A technician's fingers pull this handle, with up to 30 N, to unlatch a transceiver plug in a crowded panel. It grips two steel ears 0.46 mm thick, centred 8.43 mm each side of the plug's middle, which reach 5.1 mm behind the handle's front plane at heights of 2.4 to 7.8 above the plug's underside; each has two 1.4 mm holes, 3.0 behind that plane and 3.9 and 6.3 up. A cable sleeve runs out between the ears on an axis 4.25 up, 6 mm in diameter to 10.1 behind the plane and tapering to 4.6 at 36.1, and must stay free over a 2 mm stroke, all within 21 mm width and 69 mm length, at 100,000 a year.

The handle has to pull firmly yet flex when brushed aside, so it is a stiff TPU, injection moulded straight over the steel ears. The plastic fills their holes as four keys. At 30 N they bear with 30/(4 × 1.4 × 0.46) = 11.6 MPa, and no fastener is needed.

The sleeve's top is at 7.25 mm, above the handle's 7 mm underside, so two legs pass beside it. The opening ends 31 mm back, where the sleeve has tapered enough to pass 0.3 mm below the grip.

Deep roots cover the ears, then blend into legs 2 mm high. At their thinnest, about 1.6 mm, they carry 15/3.1 = 4.8 MPa.

The grip ends 54 mm from the front. It narrows to 14 mm and widens again to 17.3, so fingers do not slip off. Both faces are dished by 0.4 mm, with three chevrons 0.3 high.

The model, in FreeCAD:

```python
"""Pull tab. keyed: with the room that the slider's ears take in it."""

import FreeCAD as App
import Part
from FreeCAD import Vector
from math import atan2, radians, sin, tan

WIDTH = 18.35
HALF = WIDTH / 2
STRIP = 0.46
BEND_R = 0.46
CORNER_R = 0.25
ARM_Y = HALF - STRIP / 2
JOG_X, JOG_L, JOG = 73.45, 0.75, 0.52
EAR_END, EAR_Z0, EAR_Z1, EAR_HOLE = 79, 2.4, 7.8, 1.4
EAR_HOLES = [(76.9, 3.9), (76.9, 6.3)]
TAB_X, TAB_L, TAB_Z0, TAB_Z1 = 73.9, 54, 7, 9
ROOT_Z, ROOT_L, ROOT_END, ROOT_BLEND = 1.2, 6.5, 9.5, 6
LEG_IN, LEG_OUT = 7.5, 9.3
TAB_OUTLINE = [(ROOT_END + ROOT_BLEND + 1, LEG_OUT, 30), (30, 9, 8), (36, 6.6, 9), (45, 8.7, 12), (TAB_L, 8.5, 4)]  # x, y, corner radius
OPENING_L, OPENING_R = 31, 4
DISH_X, DISH, RIM = 33.4, 0.4, 1
CHEVRON_X, CHEVRON_PITCH, CHEVRON_W, CHEVRON_SWEEP, CHEVRON_RIB, CHEVRON_H = 42.3, 3.3, 10, 3.3, 1.3, 0.3

ORIGIN = Vector(0, 0, 0)
Y_AXIS = Vector(0, 1, 0)


def both_sides(half):
    """A closed outline from its half at +y."""
    return [(x, -y, r) for x, y, r in half] + half[::-1]


def rounded_face(corners):
    """A flat face from its corners, each a point and a radius (0: sharp)."""
    ends = []
    for i, (point, r) in enumerate(corners):
        back = (corners[i - 1][0] - point).normalize()
        ahead = (corners[(i + 1) % len(corners)][0] - point).normalize()
        half_angle = back.getAngle(ahead) / 2
        length = r / tan(half_angle)
        middle = point
        if r:
            middle = point + (back + ahead).normalize() * (r / sin(half_angle) - r)
        ends.append((point + back * length, middle, point + ahead * length))

    edges = []
    for i, (start, middle, end) in enumerate(ends):
        edges.append(Part.LineSegment(ends[i - 1][2], start).toShape())
        if corners[i][1]:
            edges.append(Part.Arc(start, middle, end).toShape())
    return Part.Face(Part.Wire(edges))


def make_ear():
    """The slider's ear at +y, from the jog in its arm to its end."""
    bend_x, bend_y = JOG_X + JOG_L, ARM_Y - JOG
    side = STRIP / 2
    miter = side * tan(atan2(JOG, JOG_L) / 2)
    ear = rounded_face([
        (Vector(JOG_X - miter, ARM_Y - side, EAR_Z0), 0),
        (Vector(bend_x - miter, bend_y - side, EAR_Z0), BEND_R + STRIP),
        (Vector(EAR_END, bend_y - side, EAR_Z0), 0),
        (Vector(EAR_END, bend_y + side, EAR_Z0), 0),
        (Vector(bend_x + miter, bend_y + side, EAR_Z0), BEND_R),
        (Vector(JOG_X + miter, ARM_Y + side, EAR_Z0), 0),
    ]).extrude(Vector(0, 0, EAR_Z1 - EAR_Z0))
    end_edges = [
        e for e in ear.Edges
        if e.CenterOfMass.x > EAR_END - 0.01 and abs(e.tangentAt(e.FirstParameter).y) > 0.99
    ]
    ear = ear.makeFillet(CORNER_R, end_edges)
    for x, z in EAR_HOLES:
        ear = ear.cut(Part.makeCylinder(EAR_HOLE / 2, HALF, Vector(x, 0, z), Y_AXIS))
    return ear


keyed = True

corners = both_sides(TAB_OUTLINE)
blend = ROOT_END + ROOT_BLEND
plan = rounded_face([
    (Vector(x, y, 0), r) for x, y, r in [(0, -LEG_OUT, 0), *corners, (0, LEG_OUT, 0)]
])

dish = plan.makeOffset2D(-RIM).extrude(Vector(0, 0, DISH))
dish = dish.cut(Part.makeBox(DISH_X, 2 * WIDTH, DISH, Vector(0, -WIDTH, 0)))

opening = rounded_face([
    (Vector(-OPENING_L, -LEG_IN, TAB_Z0), OPENING_R),
    (Vector(OPENING_L, -LEG_IN, TAB_Z0), OPENING_R),
    (Vector(OPENING_L, LEG_IN, TAB_Z0), OPENING_R),
    (Vector(-OPENING_L, LEG_IN, TAB_Z0), OPENING_R),
]).extrude(Vector(0, 0, TAB_Z1 - TAB_Z0))
tab = plan.translated(Vector(0, 0, TAB_Z0)).extrude(Vector(0, 0, TAB_Z1 - TAB_Z0)).cut(opening)
top_edges = [e for e in tab.Edges if e.CenterOfMass.z > TAB_Z1 - 0.01 and e.CenterOfMass.x > 0.01]
tab = tab.makeFillet(0.3, top_edges)

# Both faces of the grip are dished, with three chevrons
tab = tab.cut(dish.translated(Vector(0, 0, TAB_Z1 - DISH))).cut(dish.translated(Vector(0, 0, TAB_Z0)))
chevron = Part.Face(Part.makePolygon([
    Vector(-CHEVRON_RIB, 0, 0),
    Vector(-CHEVRON_RIB - CHEVRON_SWEEP, -CHEVRON_W / 2, 0),
    Vector(-CHEVRON_SWEEP, -CHEVRON_W / 2, 0),
    Vector(0, 0, 0),
    Vector(-CHEVRON_SWEEP, CHEVRON_W / 2, 0),
    Vector(-CHEVRON_RIB - CHEVRON_SWEEP, CHEVRON_W / 2, 0),
    Vector(-CHEVRON_RIB, 0, 0),
])).extrude(Vector(0, 0, CHEVRON_H))
for z in (TAB_Z1 - DISH, TAB_Z0 + DISH - CHEVRON_H):
    for n in range(3):
        tab = tab.fuse(chevron.translated(Vector(CHEVRON_X + n * CHEVRON_PITCH, 0, z)))

# Deep roots, moulded round the slider's ears
root_side = rounded_face([
    (Vector(0, 0, ROOT_Z), 0),
    (Vector(ROOT_L, 0, ROOT_Z), 0.8),
    (Vector(ROOT_END, 0, TAB_Z0), 4),
    (Vector(blend, 0, TAB_Z0), 0),
    (Vector(blend, 0, TAB_Z1), 0),
    (Vector(0, 0, TAB_Z1), 0),
]).extrude(Vector(0, WIDTH, 0))
draft = (TAB_Z0 - ROOT_Z) * tan(radians(0.6))
# The wedge narrows along its y, which is then turned to point down
root = Part.makeWedge(
    0, -TAB_Z0, LEG_IN, LEG_IN + draft, draft,
    blend, -ROOT_Z, LEG_OUT, LEG_OUT - draft, blend - draft,
).rotated(ORIGIN, Vector(1, 0, 0), -90)
root = root.common(root_side)
tab = tab.fuse(root).fuse(root.mirror(ORIGIN, Y_AXIS)).removeSplitter()

if keyed:
    ear = make_ear()
    for shape in (ear, ear.mirror(ORIGIN, Y_AXIS)):
        tab = tab.cut(shape.translated(Vector(-TAB_X, 0, 0)))
    tab = tab.removeSplitter()

result = tab
Part.show(result)
```
